Sixty a year, twelve to a machine: the pivot pin on either side of a tilting barrel that carries one leg of a parallel robot.

Distances run outward from the barrel's centre along the pivot axis:
- The barrel has an M8 x 1 thread from a pocket wall at 10 mm to a flat at 18 mm. Nothing may stand into the pocket, where another part swings.
- A loose sleeve, 16 mm outside and 9.1 mm inside, stands on the flat from 18 to 39.5 mm. The flat is cut into a round barrel and is only 12.2 mm wide along the leg, so the sleeve overhangs it by 1.9 mm on two sides. A 0.5 mm shim follows.
- A ball bearing 9 x 24 x 7 sits from 40 to 47 mm. Its inner ring is 13.8 mm across at the face and must be clamped; the outer ring must stay free.
- The leg pushes with 1,000 N, shared by two pins. The motion is slow tilting, up to 20 degrees each way.
- It is fitted and removed from outside with a key.

Each bearing takes 500 N at 43.5 mm, which is 25.5 mm from the flat, so 12.8 N m bends the pivot there. The M8 thread alone would be overloaded. The pin therefore works as a tie: it squeezes bearing, shim and sleeve against the flat, and the 16 mm sleeve takes the bending. On a flat 12.2 mm wide, about 5.3 kN keeps the joint closed. That is some 150 MPa in the thread's core and about 8.5 N m on the key, which suits 42CrMo4.

It is turned from bar. The shank is 9 mm for 25 mm, then tapers to the thread, which ends 37 mm under the head, level with the pocket wall. The head is 13 mm across and 2 mm thick, so it bears on the inner ring only.

A 4 mm hexagon socket, 3.5 mm deep, is broached over a drilled pilot. It runs on into the shank, where about 2 mm of wall remains at its corners.

The part in build123d (millimetres):

```python
"""Trunnion. z = 0 is the underside of its head, 47 mm from the barrel's centre, and z runs outward."""

import math
from build123d import *

LEAD_IN = 0.5  # chamfer on the head's rim
B609 = (9, 24, 7)
SHIM_T = 0.5  # DIN 988 shims, picked in steps of 0.05 to leave each pair of bearings lightly preloaded
BRACKET_W = 96
SEAT_DEEP = B609[2] + 1
BARREL_FLAT = 18
PIN_HEAD_D = 13
PIN_HEAD_T = 2
TRUNNION_M = 8
TRUNNION_KEY = 4
TRUNNION_SOCKET = 3.5
TRUNNION_PILOT = 5
SLEEVE_L = BRACKET_W / 2 - SEAT_DEEP - SHIM_T - BARREL_FLAT
TRUNNION_PLAIN, TRUNNION_L = B609[2] + SHIM_T + SLEEVE_L - 3, B609[2] + SHIM_T + SLEEVE_L + TRUNNION_M


def tan(degrees):
    return math.tan(math.radians(degrees))


C = LEAD_IN
TRUNNION = [(0, -TRUNNION_L), (TRUNNION_M, -TRUNNION_L, 0.7), (TRUNNION_M, -TRUNNION_PLAIN), (B609[0], 1 - TRUNNION_PLAIN),
            (B609[0], 0), (PIN_HEAD_D, 0), (PIN_HEAD_D, PIN_HEAD_T, C), (0, PIN_HEAD_T)]


def corners(profile):
    """A half section as (radius, z), with its chamfers cut."""
    plain, out = [Vector(p[0] / 2, p[1]) for p in profile], []
    for k, (p, here) in enumerate(zip(profile, plain)):
        sides = (plain[k - 1], plain[(k + 1) % len(plain)])
        out += [here + (q - here).normalized() * p[2] for q in sides] if len(p) > 2 else [here]
    return [(p.X, p.Y) for p in out]


def half_section(profile):
    with BuildSketch(Plane.XZ) as section:
        with BuildLine():
            Polyline(corners(profile), close=True)
        make_face()
    return section.sketch


def cutter(profile):
    with BuildPart(mode=Mode.PRIVATE) as tool:
        revolve(half_section(profile), Axis.Z)
    return tool.part


def point_of(drill):
    """Length of a 118 degree drill point."""
    return drill / 2 * tan(31)


def drilled_hole(d, depth):
    add(cutter([(0, 0), (d, 0), (d, -depth), (0, -depth - point_of(d))]), mode=Mode.SUBTRACT)


def hex_socket(key, z, depth):
    with BuildSketch(top(z)) as socket:
        RegularPolygon(key / 2, 6, major_radius=False)
    extrude(socket.sketch, -depth, mode=Mode.SUBTRACT)


def top(z):
    return Plane.XY.offset(z)


profile = TRUNNION

with BuildPart() as pin:
    revolve(half_section(profile), Axis.Z)
    with Locations(top(PIN_HEAD_T)):
        drilled_hole(TRUNNION_KEY, TRUNNION_PILOT)
    hex_socket(TRUNNION_KEY, PIN_HEAD_T, TRUNNION_SOCKET)

result = pin.part
```
